Spray falls on the rails beyond the far end of our EDM's sliding table. Design the cover that is fixed to that end and travels with it.

Distances out count from the table's end face, depths from the cover's top, which lies 7 mm under a gutter.

- The end face is 766 mm wide and 53 deep. At its outer edges, lugs 15 mm wide reach down to 87. The table is 770 mm wide over its skirts.
- The rails' tops lie 134 deep, and the saddle's edges 178.
- At one end of travel the rails reach 620 mm out. Up to 160 mm may stay bare there.
- A motor bracket 100 mm wide, its top 82 deep, passes under the middle.
- Two upright cheeks, 165 x 87 mm and 400 mm over their outer faces, close the sides of a notch in its free end.

It carries only itself. Build 50 a year.

A wide, light shell that only sheds water is a job for sheet. It is 1.52 mm DC01, cut by laser as one blank, bent and painted. The cheeks are welded in.

The length of 465 mm leaves 620 - 465 = 155 mm of rail bare at the end of travel. The sides hang 160 mm deep, past the rails' tops at 134, and still clear the saddle by 18 mm.

The notch ends in a wall 300 mm out. Its opening is 110 mm wide with the roof 57 mm deep, so the motor bracket passes with 5 mm at each side and 25 mm above.

The cover weighs about 0.54 m² x 12 kg/m² = 6.5 kg and hangs from one end. Four M5 screws hold the top flange. Each side flange has two more, at 16 and 77 mm deep. The lower ones use the lugs, which also take the flanges' push when the cover's weight tips it down.

CAD program (CadQuery, mm):

```python
"""Far table cover."""

import cadquery as cq

SHEET = 1.52
TABLE_W = 770

# A notched way cover: origin in the middle of its top's mounting edge, +x outward.
width = TABLE_W
length = 465
height = 160
notch_w = 400  # width between the prongs
apron_w, apron_h = 212, 136  # width at the foot, and depth, of the wall in the notch
tunnel_w, tunnel_h = 110, 57  # width, and depth of its roof
undercut = (4, 4)  # length and height cut off the sides' corners
corner = (16, 77)  # depths of the screws in each side's flange

PRONG_L = 165
PRONG_H = 87
PRONG_BEVEL = 15
SIDE_FLANGE = 17
CORNER_INSET = 9
CLEARANCE = 5.5


def folded(path, t=SHEET):
    """Profile of sheet bent to the left along a path, with the metal to the path's left and an inside radius of one thickness."""
    points = [cq.Vector(*p) for p in path]
    ways = [(b - a).normalized() for a, b in zip(points, points[1:])]
    back = []
    for point, before, after in zip(points, ways[:1] + ways, ways + ways[-1:]):
        mitre = cq.Vector(0, 0, 1).cross(before + after) * (t / (1 + before.dot(after)))
        back.append((point.x + mitre.x, point.y + mitre.y))
    sketch = cq.Sketch().polygon([*path, *back[::-1], path[0]])
    for bends, radius in ((path[1:-1], 2 * t), (back[1:-1], t)):
        for x, y in bends:
            sketch = sketch.reset().vertices(cq.selectors.NearestToPointSelector((x, y, 0))).fillet(radius)
    return sketch.reset()


half, notch, tip, bend = width / 2, notch_w / 2, length, 2 * SHEET
root, brow = tip - PRONG_L, tip - PRONG_BEVEL

# Top and sides, with the notch between the prongs
body = (
    cq.Workplane("YZ", origin=(bend, 0, 0))
    .placeSketch(folded([(half, -height), (half, 0), (-half, 0), (-half, -height)]))
    .extrude(brow - 2 * bend)
    .cut(
        cq.Workplane("XY", origin=(root - bend, -notch, -bend))
        .box(PRONG_L + bend, notch_w, bend, centered=False)
    )
)

# Prong: end of the side wall, bent nose and the nose's lap behind the side
wall = (
    cq.Workplane("XZ", origin=(0, half, 0))
    .polyline([
        (brow - bend, -bend),
        (brow + bend, -bend),
        (tip, -PRONG_BEVEL),
        (tip, undercut[1] - height),
        (tip - undercut[0], -height),
        (brow - bend, -height),
    ])
    .close()
    .extrude(SHEET)
)
nose = (
    cq.Workplane("XZ", origin=(0, half - bend, 0))
    .placeSketch(folded([(tip, -PRONG_H), (tip, -PRONG_BEVEL), (brow, 0), (root, 0)]))
    .extrude(half - bend - notch)
)
lap = (
    cq.Workplane("XY", origin=(tip - SHEET, notch, -PRONG_H))
    .box(SHEET, half - SHEET - 0.3 - notch, PRONG_H - PRONG_BEVEL - bend, centered=False)
)

# Mounting flange of the side
side_flange = (
    cq.Workplane("XY", origin=(0, 0, -corner[1] - 10))
    .placeSketch(folded([(20, half), (0, half), (0, half - SIDE_FLANGE)]))
    .extrude(corner[1] + 10 - 2 * bend)
)

for piece in (wall, nose.union(lap), side_flange):
    body = body.union(piece).union(piece.mirror("XZ"))

# Apron in the notch, with sloping corners and the tunnel
apron_corner = (
    cq.Workplane("YZ", origin=(root - bend, 0, 0))
    .polyline([(notch, -PRONG_H), (notch, -apron_h), (apron_w / 2, -apron_h)])
    .close()
    .extrude(bend)
)
tunnel = (
    cq.Workplane("XY", origin=(root - bend, -tunnel_w / 2, -apron_h))
    .box(bend, tunnel_w, apron_h - tunnel_h, centered=False)
)
apron = (
    cq.Workplane("XZ")
    .placeSketch(folded([(root, -apron_h), (root, 0), (root - 20, 0)]))
    .extrude((notch_w - 1) / 2, both=True)
    .cut(apron_corner)
    .cut(apron_corner.mirror("XZ"))
    .cut(tunnel)
)

# Mounting flange of the top
top_flange = (
    cq.Workplane("XZ")
    .placeSketch(folded([(20, 0), (0, 0), (0, -36)]))
    .extrude((width - 2 * SIDE_FLANGE - 4) / 2, both=True)
)

# Clearance holes for the way cover screws and the corner screws
screws = [(y, -24) for y in (-330, -130, 130, 330)]
screws += [(y, -depth) for y in (CORNER_INSET - half, half - CORNER_INSET) for depth in corner]
holes = cq.Workplane("YZ").pushPoints(screws).circle(CLEARANCE / 2).extrude(SHEET)

result = body.union(apron).union(top_flange).cut(holes)
```
